This bracket hangs a saw motor on the side of a vertical slide. Look square on to it: y is the distance behind the blade, z the height above the arbor.

- Motor: its foot lies flat against one face, from y 100 to 340 and z ±58, with M10 threads at y 130 and 310, z ±45.
- Slide: its edge, 20 mm thick, lies against the same face from y 118 to 138, above z 75. M10 threads at y 128, z 110, 155 and 200.
- Room: a hood ends at y 60. A saddle lies beside the slide in the same plane, so above z 71 stay short of y 174.
- Load: motor, blade, hood and scorer, about 55 kg, centred 140 mm out from the slide's edge. The head also brakes hard sideways.

Twenty a year. Keep the moving mass low.

The room allowed gives an L: a wide foot behind the motor and a narrow upright beside the slide.

The foot runs from y 80 to 340 and z -70 to 70, behind the whole motor foot and 1 mm below the saddle's level. The upright rises to z 230 and ends at y 170, 4 mm short of the saddle. Its other edge slopes, so that it widens towards the foot, where the bending goes.

The head's 540 N at 140 mm make 75 N·m. At the lowest slide screw the upright is about 81 mm wide, less an 11 mm hole: 75,000 / (70 x 20² / 6) = 16 MPa. That leaves room for hard braking.

Aluminium 6061-T6, 20 mm thick, is stiff enough at a third of steel's weight. The outline is milled from plate with corners of radius 5, and seven clearance holes take the M10 screws.

The inner corner, where the upright meets the foot, sets that radius. A radius of 10 would leave metal out to y 175.6 at z 71, 1.6 mm past the limit, so the plate could rub on the saddle when the head is fully raised. The radius of 5 clears the saddle's corner by 0.9 mm.

CAD program (CadQuery, mm):

```python
"""Crosscut head plate."""

import cadquery as cq

CLEAR = {3: 3.4, 4: 4.5, 5: 5.5, 6: 6.6, 8: 9, 10: 11, 12: 13.5, 16: 17.5}
GUIDE = {25: (23, 22, 6, 48, 84, 36, 35), 35: (34, 29, 8, 70, 112, 55, 50)}  # rail: width, height, screw; block: width, length, height, hole pitch
BEAM = (240, 300, 6)
RISER = 30
SLIDE_T = 20
SADDLE_BACK = RISER + GUIDE[25][5]  # these three from the beam's face
SADDLE_FRONT = SADDLE_BACK + SLIDE_T + RISER
SLIDE_FRONT = SADDLE_FRONT + GUIDE[25][5] + SLIDE_T
CROSSCUT_AT = (-410, 550)
MOTOR_FOOT_BOLTS = ((130, 310), 90)
HEAD_PLATE = ((80, 380), (-70, 380), 20)
EDGE_BOLTS = (110, 155, 200)


def pm(half, about=0):
    return about - half, about + half


motor_foot_bolts = [(y, z) for y in MOTOR_FOOT_BOLTS[0] for z in pm(MOTOR_FOOT_BOLTS[1] / 2)]
edge_bolts = [(-CROSSCUT_AT[0] - BEAM[0] / 2 - SLIDE_FRONT + SLIDE_T / 2, z) for z in EDGE_BOLTS]

thickness = HEAD_PLATE[2]
head = (
    cq.Workplane("YZ")
    .polyline([(80, -70), (340, -70), (340, 70), (170, 70), (170, 230), (115, 230), (80, 70)])
    .close()
    .extrude(thickness / 2, both=True)
    .edges("|X")
    .fillet(5)  # with 10, the inner corner would rub on the saddle
)
holes = (
    cq.Workplane("YZ")
    .pushPoints(motor_foot_bolts + edge_bolts)
    .circle(CLEAR[10] / 2)
    .extrude(thickness, both=True)
)

result = head.cut(holes)
```
